- Holds the rear output bearing of a gearbox true to its fixed ring gear. Datum: the ring gear's rear face; distances run rearwards.
- Ring gear: steel, 100 H6 bore, clear for 8 mm ahead of the datum; face 108 mm across.
- Bearing: 68 x 15, from 2.5 to 17.5 mm, with a 0.5 mm shim ahead of its outer ring. Loads 2.3 kN radially and 1,890 N forwards.
- Turning parts: an 85 mm carrier from 1.5 mm ahead of the datum, and a 49 mm spacer ahead of the bearing's inner ring.
- Fixed parts: a 110 mm housing bore around it, narrowing to 108 mm at the datum, and an adapter spigot of 94 mm bore that ends 6.5 mm behind the datum.
- It must keep its centring from −10 to 90 °C and come out for service without harm to the bore.
- 400 a year.

Centring must survive heat, so the plate is steel, like the ring gear: C45, turned from bar. Seat and spigot are cut in one chucking, which keeps them concentric.

The spigot is 100.05 js7 and 5 mm long, 0.011 to 0.068 mm tight in its bore. Its 92 mm inside clears the carrier by 3.5 mm a side. A 107 mm rim, 6 mm thick, sits on the ring gear's face and stays 0.5 mm short of the adapter and at least 0.5 mm clear of the housing bore.

The bearing slides into a 68.02 mm seat and pushes through the shim on a 2 mm lip. At 1,890 N the lip sees 1,890 / (π × 68 × 2) = 4.4 MPa in shear. Its 63 mm bore clears the spacer.

For service, a groove 5 mm wide and 3 mm deep in the 86 mm boss takes a puller's claws and still leaves 6 mm of wall round the bearing.

CAD program (build123d, mm):

```python
"""Bearing plate. Z runs forwards from its rear face; the ring gear's rear face, the brief's datum, is at Z = 17.5."""

from build123d import *

REAR_BEARING = REAR_D, REAR_OD, REAR_W = 40, 68, 15  # 6008
SHIM_T = 0.5
PLATE_PRESS = 0.05
SLIP = 0.02
EDGE = 0.5
SKIRT_ID = 100
PLATE_D, PLATE_RIM_T, PLATE_BOSS_D, PLATE_SPIGOT_ID, PLATE_SPIGOT_H, REAR_LIP_D, REAR_LIP_T = 107, 6, 86, 92, 5, 63, 2
PULLER_D, PULLER_AT, PULLER_W = 80, 4, 5
PLATE_H = REAR_W + SHIM_T + REAR_LIP_T
STANDING = (Align.CENTER, Align.CENTER, Align.MIN)


def boss(d, start, end, mode=Mode.ADD):
    with Locations((0, 0, start)):
        Cylinder(d / 2, end - start, align=STANDING, mode=mode)


def bore(d, start, end):
    boss(d, start, end, Mode.SUBTRACT)


def groove(root_d, outer_d, start, width):
    with Locations((0, 0, start)):
        add(make_tube(root_d, outer_d, width), mode=Mode.SUBTRACT)


def rims(part, *places):
    """The round edges at each (diameter, height)."""
    return [e for e in part.edges().filter_by(GeomType.CIRCLE) for d, z in places
            if abs(2 * e.radius - d) < 0.1 and abs(e.arc_center.Z - z) < 0.01]


def make_tube(inside, outside, length):
    with BuildPart() as tube:
        with BuildSketch():
            Circle(outside / 2)
            Circle(inside / 2, mode=Mode.SUBTRACT)
        extrude(amount=length)
    return tube.part


top = PLATE_H + PLATE_SPIGOT_H
with BuildPart() as plate:
    boss(PLATE_BOSS_D, 0, PLATE_H)
    boss(PLATE_D, PLATE_H - PLATE_RIM_T, PLATE_H)  # clear of the housing
    boss(SKIRT_ID + PLATE_PRESS, PLATE_H, top)  # centres in the ring gear
    bore(PLATE_SPIGOT_ID, PLATE_H, top)
    bore(REAR_OD + SLIP, 0, REAR_W + SHIM_T)  # housing seat 6008
    bore(REAR_LIP_D, 0, PLATE_H)
    chamfer(rims(plate, (SKIRT_ID, top), (REAR_OD, 0), (PLATE_BOSS_D, 0)), EDGE)
    groove(PULLER_D, PLATE_D, PULLER_AT, PULLER_W)  # for a puller's claws

result = plate.part
```
